This corner piece joins the port boom of a drone to a tail surface that climbs inboard at 30.5°. Take the boom's axis at its end face as datum. The boom there is 32 mm square with 12 mm corners, and a 16 mm metal spigot with a 13 mm bore stands 48 mm aft out of it, to be bonded in. The tail panel begins 70 mm up the slope, measured from 1 mm below the axis. Its section has 144 mm chord and 13% thickness, is swept 17.5° and set 2° nose down, and its leading edge lies 34 mm aft of the datum. An 8 mm carbon tube at 14% of the chord comes 24 mm into the corner. A servo lead must pass from the hollow spigot into the panel, whose end rib has a 10 mm hole at 34% of the chord and a 9 mm hole at 52%. The joint passes on 38 N of tail lift, outdoors, in an airstream of 100 km/h. Thirty are needed each year.

Two hollow members meet here at a compound angle, with a cable way between them. Sintered PA12 makes that in one piece; machining would need several set-ups and could hardly reach the bent passage.

The boom's outline runs on as a cone, 114 mm long, that tapers from 32 to 6 mm. The tail section blends into it, with its nose drawn forward and its trailing edge cut back by up to 44 mm.

The spigot's bore is 16.3 mm, which leaves 0.3 mm on the diameter for glue. The cone stays solid round it, with about 6 mm of nylon at the bore's floor. The bore for the carbon tube is 8.3 mm for the same reason.

Behind the spigot a 13 mm chamber leads into a slanting 10 mm passage and on into the hollow of the tail section, whose skin is 1.8 mm. At the rear of the hollow's lower end it thins to about 1.2 mm, because the section outside is drawn forward there and the hollow is not. Two holes in the 2.5 mm end wall pass the lead on and let the powder out.

The part in build123d (millimetres):

```python
"""Port tail root. X runs to port, Y aft, Z up; the datum, the boom's axis at its end face, lies at (560, 938, 291)."""

import functools
import math
from bisect import bisect
from itertools import accumulate
from build123d import *

BOND = 0.3  # glue gap on the diameter of a tube in a sintered sleeve
TRAILING_EDGE = 1.2
BOOM_X = 560
BOOM_SIZE, BOOM_CORNER, BOOM_BOTTOM = 32, 12, 275
BOOM_Z = BOOM_BOTTOM + BOOM_SIZE / 2
SLIM = (BOOM_SIZE, BOOM_BOTTOM, BOOM_BOTTOM + BOOM_SIZE, BOOM_CORNER, BOOM_CORNER)
BOOM_END = 938
TAIL_SLOPE, TAIL_SWEEP, TAIL_CHORD, TAIL_THICK = 30.5, 17.5, 144, 0.13
TAIL_LEAD_Y = 950
TAIL_INCIDENCE = 2  # nose down, so that the ruddervators trim near neutral in cruise
ARCH_RADIUS = 210
TAIL_ROOT_X = -70
TAIL_TOP_X = -(BOOM_X - ARCH_RADIUS * math.sin(math.radians(TAIL_SLOPE))) / math.cos(math.radians(TAIL_SLOPE))
TAIL_PLACE = Pos(BOOM_X, 0, BOOM_Z - 1) * Rot(0, TAIL_SLOPE, 0)
TAIL_ROOT_TRIM = [(-52, 1, 0), (-35, 5, 4), (-22, 12, 13), (-13, 12, 26), (-6, 8, 44)]  # x, fillet of the leading edge, rounding of the trailing edge
TAIL_CONE_ROWS = [(BOOM_END, *SLIM), (965, 31, 275, 306, 12, 12), (995, 27, 277, 304, 11, 11), (1025, 18, 280, 298, 7.5, 7.5), (1052, 6, 285, 291, 2.5, 2.5)]
END_RIB = 2.5
TAIL_SPAR_D = 8
TAIL_SPAR_AT = 0.14
TAIL_SPAR_SEAT = 24
SPIGOT_D = 16
SPIGOT_BORE = 13
SPIGOT_IN_TAIL = 48


def rod(a, b, d, d_end=None):
    """A cylinder or cone from a to b."""
    way = Vector(b) - Vector(a)
    plane = Plane(Vector(a), z_dir=way)
    return Solid.make_cone(d / 2, d_end / 2, way.length, plane) if d_end else Solid.make_cylinder(d / 2, way.length, plane)


def even(rows, count, sizes=3):
    """Rows at even steps on smooth curves that never overshoot the given ones."""
    steps = [math.hypot(b[0] - a[0], max(abs(v - u) for u, v in zip(a[1:1 + sizes], b[1:1 + sizes]))) ** 0.6 for a, b in zip(rows, rows[1:])]
    rates = [[(v - u) / h for u, v in zip(a, b)] for a, b, h in zip(rows, rows[1:], steps)]
    slopes = [rates[0], *([2 * p * q / (p + q) if p * q > 0 else 0 for p, q in zip(a, b)] for a, b in zip(rates, rates[1:])), rates[-1]]
    run, out = [0, *accumulate(steps)], []
    for i in range(count):
        s = i * run[-1] / (count - 1)
        k = min(bisect(run, s) - 1, len(steps) - 1)
        t, h = (s - run[k]) / steps[k], steps[k]
        out.append([(1 + 2 * t) * (1 - t) ** 2 * a + t * (1 - t) ** 2 * h * p + t * t * (3 - 2 * t) * b + t * t * (t - 1) * h * q for a, b, p, q in zip(rows[k], rows[k + 1], slopes[k], slopes[k + 1])])
    return out


def leans(rows, k, column, share=1):
    """By how much a wall measures more across the rows than square to the skin."""
    a, b = rows[max(k - 1, 0)], rows[min(k + 1, len(rows) - 1)]
    return math.hypot(1, share * (b[column] - a[column]) / (b[0] - a[0]))


def squircle(y, width, z0, z1, low, high):
    """A boom section: four flats and four arcs."""
    corners = [(width / 2 - high, z1 - high, high), (high - width / 2, z1 - high, high), (low - width / 2, z0 + low, low), (width / 2 - low, z0 + low, low)]
    arcs = [[Vector(x + r * math.cos(math.radians(90 * k + a)), y, z + r * math.sin(math.radians(90 * k + a))) for a in (0, 45, 90)] for k, (x, z, r) in enumerate(corners)]
    return Wire([e for k, arc in enumerate(arcs) for e in (Edge.make_three_point_arc(*arc), Edge.make_line(arc[2], arcs[(k + 1) % 4][0]))])


def boom_body(rows, wall=0.0, span=(-1000, 2000)):
    """A stretch of boom, or the room in it over a span of y."""
    rows = even(rows, 3 * len(rows) - 2)
    if wall:
        rows = [(r[0], r[1] - 2 * wall * leans(rows, k, 1, 0.5), r[2] + wall, r[3] - wall * leans(rows, k, 3), r[4] - wall, r[5] - wall) for k, r in enumerate(rows) if span[0] <= r[0] <= span[1]]
    return Solid.make_loft([squircle(*r) for r in rows])


def surface(station, s, side, wall=0.0):
    """The point at the share s of the chord on the upper (1) or lower (-1) side of a four-digit NACA section, or on its camber line (0)."""
    x, y0, z0, y1, z1, thick, camber, full = station
    chord = y1 - y0
    half = 5 * thick * chord * (0.2969 * math.sqrt(s) - 0.126 * s - 0.3516 * s ** 2 + 0.2843 * s ** 3 - 0.1036 * s ** 4) * (full if side < 0 else 1) + s * TRAILING_EDGE / 2
    line = camber * chord * (1 - ((s - 0.4) / (0.4 if s < 0.4 else 0.6)) ** 2)
    return Vector(x, y0 + s * chord, z0 + s * (z1 - z0) + line + side * (half - wall * (1 + 0.5 * (1 - s) ** 20)))


def curve(points):
    return Edge.make_spline(points, parameters=list(range(len(points))))


def aerofoil(station):
    points = [surface(station, 1 - math.cos(k * math.pi / 24), 1 if k < 0 else -1) for k in range(-12, 13)]
    return Wire([curve(points), Edge.make_line(points[-1], points[0])])


def bay(station, start, end, wall):
    """The room inside a section, between two shares of its chord."""
    upper, lower = ([surface(station, (start ** 0.5 + (end ** 0.5 - start ** 0.5) * k / 9) ** 2, side, wall) for k in range(10)] for side in (1, -1))
    return Wire([curve(upper), Edge.make_line(upper[-1], lower[-1]), curve(lower[::-1]), Edge.make_line(lower[0], upper[0])])


def tail_station(x, ahead=0, trim=0):
    lead = TAIL_LEAD_Y - x * math.tan(math.radians(TAIL_SWEEP))
    rise = math.tan(math.radians(TAIL_INCIDENCE))
    return (x, lead - ahead, -rise * (TAIL_CHORD / 2 + ahead), lead + TAIL_CHORD - trim, rise * (TAIL_CHORD / 2 - trim), TAIL_THICK, 0, 1)


def wing_body(stations):
    return Solid.make_loft([aerofoil(s) for s in stations], ruled=len(stations) == 2)


def across(x0, x1, y, z, d):
    return rod((x0, y, z), (x1, y, z), d)


def along(y0, y1, x, z, d):
    return rod((x, y0, z), (x, y1, z), d)


def rib_holes(station, shares):
    """Holes through the end wall at a station, for the lead and the powder."""
    return [across(station[0] - 3, station[0] + 3, surface(station, s, 0).Y, surface(station, s, 0).Z, round(1.1 * (surface(station, s, 1) - surface(station, s, 0)).length)) for s in shares]


TAIL_SPAR = [surface(tail_station(x), TAIL_SPAR_AT, 0) for x in (TAIL_TOP_X - TAIL_SPAR_SEAT, TAIL_ROOT_X + TAIL_SPAR_SEAT)]


def tail_spar_rod(d, more):
    a, b = TAIL_SPAR
    return rod(a - (b - a).normalized() * more, b + (b - a).normalized() * more, d)


@functools.cache
def tail_root():
    """The corner in which the tail's slope meets the boom."""
    floor = BOOM_END + SPIGOT_IN_TAIL
    with BuildPart() as corner:
        add([TAIL_PLACE * wing_body([tail_station(TAIL_ROOT_X), *[tail_station(*row) for row in TAIL_ROOT_TRIM]]), Pos(BOOM_X, 0, 0) * boom_body(TAIL_CONE_ROWS)])
        add([TAIL_PLACE * s for s in (Solid.make_loft([bay(tail_station(x), 0.21, end, 1.8) for x, end in ((TAIL_ROOT_X + END_RIB, 0.72), (-25, 0.45))], ruled=True),
                                      tail_spar_rod(TAIL_SPAR_D + BOND, 0.5), *rib_holes(tail_station(TAIL_ROOT_X), (0.34, 0.52)))], mode=Mode.SUBTRACT)
        add([along(BOOM_END - 1, floor, BOOM_X, BOOM_Z, SPIGOT_D + BOND), along(floor - 1, floor + 14, BOOM_X, BOOM_Z, SPIGOT_BORE),
             rod((BOOM_X, floor + 6, BOOM_Z), (TAIL_PLACE * Pos(-28, floor + 20, 0)).position, 10)], mode=Mode.SUBTRACT)
    return corner.part


shape = tail_root()
bed = Location()
side = 1

with BuildPart() as piece:
    add((bed * shape).solids())
    if side < 0:
        mirror(about=Plane.YZ, mode=Mode.REPLACE)

result = piece.part
```
